- Carries phase L1 across the top of a switchgear column and on to the columns beside it: 1600 A at 400 V.
- Datum: column's middle and the bar's middle height.
- Next columns: same bars, 80 x 10 on edge, in line. Frames meet 300 from the middle. Fishplates lap 80 of each bar end, with M12 bolts 238 and 278 out, 20 above and below.
- Supports: two insulating plates, from 207.5 to 217.5 out, with windows 10.25 x 80.25 at their narrowest. The bar is slid in from the side.
- Two risers, up to 800 A each, lie on the rear face, with M12 bolts at -172.5 and 122.5, middle height.
- Fault: 30 kA for one second, 63 kA peak. The next phase is 110 away, so the push is 0.173 x 63² / 0.11 m = 6.2 N/mm, across the 10 thickness.
- Indoors, 35 °C, no fans.
- 500 a year.

The row of columns fixes the section, so the bar is stock copper, 80 x 10, sawn to length and drilled. It carries 1600 / 800 = 2 A/mm², and 30,000 / 800 = 37.5 A/mm² for the second of a fault.

It is 596 long and stops 2 short of the frame's side at each end. Neighbouring bars therefore never touch, and the fishplates bridge a gap of 4. With no bends or steps it slides through both support windows.

All ten holes are 13.5 for M12: four at each end for the fishplates and two at middle height for the risers. The copper stays bare; the laps are brushed clean before they are bolted.

At the fault's peak the bar bends over the 415 between its supports. Taken as freely supported, the stress at mid-span is 6.2 x 415² / 8 / (80 x 10² / 6) = 100 MPa, against a yield of about 250 for hard-drawn copper.

The model, in OpenSCAD:

```openscad
// Main bar L1.

$fn = 96;

WIDTH = 600;
POLE = 45;
POLES = [-POLE, 0, POLE];
BUS_X = [-192.5, 102.5];  // middle phase of the long and the short set of vertical bars
MAIN_T = 10;
MAIN_H = 80;
RISER_BOLT = [65, 42, 36];
JOINT_HOLE = 13.5;
BAR_END = WIDTH / 2 - 2;
FISHPLATE_HOLES = [20, 60];  // DIN 43673 bar ends, holes from the end
SIDES = [-1, 1];

function spaced(number, pitch, middle = 0) =
    [for (k = [0 : number - 1]) middle + (k - (number - 1) / 2) * pitch];

function grid(us, vs) = [for (u = us, v = vs) [u, v]];

function fishplate_holes() =
    [for (side = SIDES, x = FISHPLATE_HOLES) side * (BAR_END - x)];

// Holes through the thickness of the bar, at points x, z
module holes(points, d) {
    for (p = points)
        translate([p[0], 0, p[1]])
            rotate([90, 0, 0])
                cylinder(d = d, h = 2 * MAIN_T, center = true);
}

phase = 0;

taps = [for (x = BUS_X) x + POLES[phase] + RISER_BOLT[phase]];

difference() {
    cube([2 * BAR_END, MAIN_T, MAIN_H], center = true);
    holes(grid(taps, [0]), JOINT_HOLE);
    holes(grid(fishplate_holes(), spaced(2, 40)), JOINT_HOLE);  // DIN 43673 bar ends 80
}
```
